A track tensioner needs an abutment across two 5 mm side plates whose inner faces are 108 mm apart; take the plates' tops as z = 0 and the middle between them as x = 0. An M12 screw slides through it lengthwise at z = 18 while a long nut, 19 mm across flats, presses on its rear face with up to 3,300 N, and a 2 mm deck level with the plates' tops meets its front face. Above it runs the track, with two rows of guide horns at x = ±18, 7 mm wide at tips that hang to z = 42 and may sag by 15 mm. It lives in mud, and the yearly need is 400.

The nut pushes 18 mm above the frame, so the abutment wants to tip: 3,300 × 18 = 59 N m. An 8 mm plate of S235 that stands across the full 118 mm of the frame takes this with 59,400 / 1,259 = 47 MPa at its foot line. Below that line a tongue 108 mm wide and 14 mm deep drops between the side plates. Welded there, it holds the plate upright, while the deck's edge takes the push.

The screw gets a 13 mm hole. The plate rises to z = 38, which would stop a sagging track's horns after 4 mm. Two round-ended notches, 15 mm wide and 14 mm deep at x = ±18, give them 17 mm, and 8.5 mm of metal remains between notch and hole. The outline is flat and has no threads, so laser cutting finishes it.

The part in build123d (millimetres):

```python
"""Tension lug. Takes the tension nut's thrust; its foot between the plates keeps it from tipping.

Drawn flat: y points up from the plates' tops, z to the rear.
"""

from build123d import *

SIDES = (1, -1)
FRAME_T = 5
BLOCK = 8
CLEAR = {3: 3.4, 4: 4.5, 5: 5.5, 6: 6.6, 8: 9, 12: 13, 20: 20.5}
HORN_X = 18
FRAME_GAP = 108
FRAME_Z = (78, 160)
FRAME_HALF = FRAME_GAP / 2 + FRAME_T
TENSION_Z = 178
LUG_H = 38
HORN_WAY = (15, 14)
LUG_DEPTH = 14


def lug_outline():
    """Stands on the side plates. Two notches let the horns of a sagging track pass."""
    with BuildSketch() as outline:
        Rectangle(2 * FRAME_HALF, LUG_H, align=(Align.CENTER, Align.MIN))
        fillet(outline.vertices().group_by(Axis.Y)[-1], 12)
        with Locations([(s * HORN_X, LUG_H) for s in SIDES]):
            SlotOverall(2 * HORN_WAY[1], HORN_WAY[0], rotation=90, mode=Mode.SUBTRACT)
        with Locations((0, TENSION_Z - FRAME_Z[1])):
            Circle(CLEAR[12] / 2, mode=Mode.SUBTRACT)
    return outline.sketch


with BuildPart() as lug:
    with BuildSketch():
        add(lug_outline())
        Rectangle(FRAME_GAP, LUG_DEPTH, align=(Align.CENTER, Align.MAX))
    extrude(amount=BLOCK / 2, both=True)

result = lug.part
```
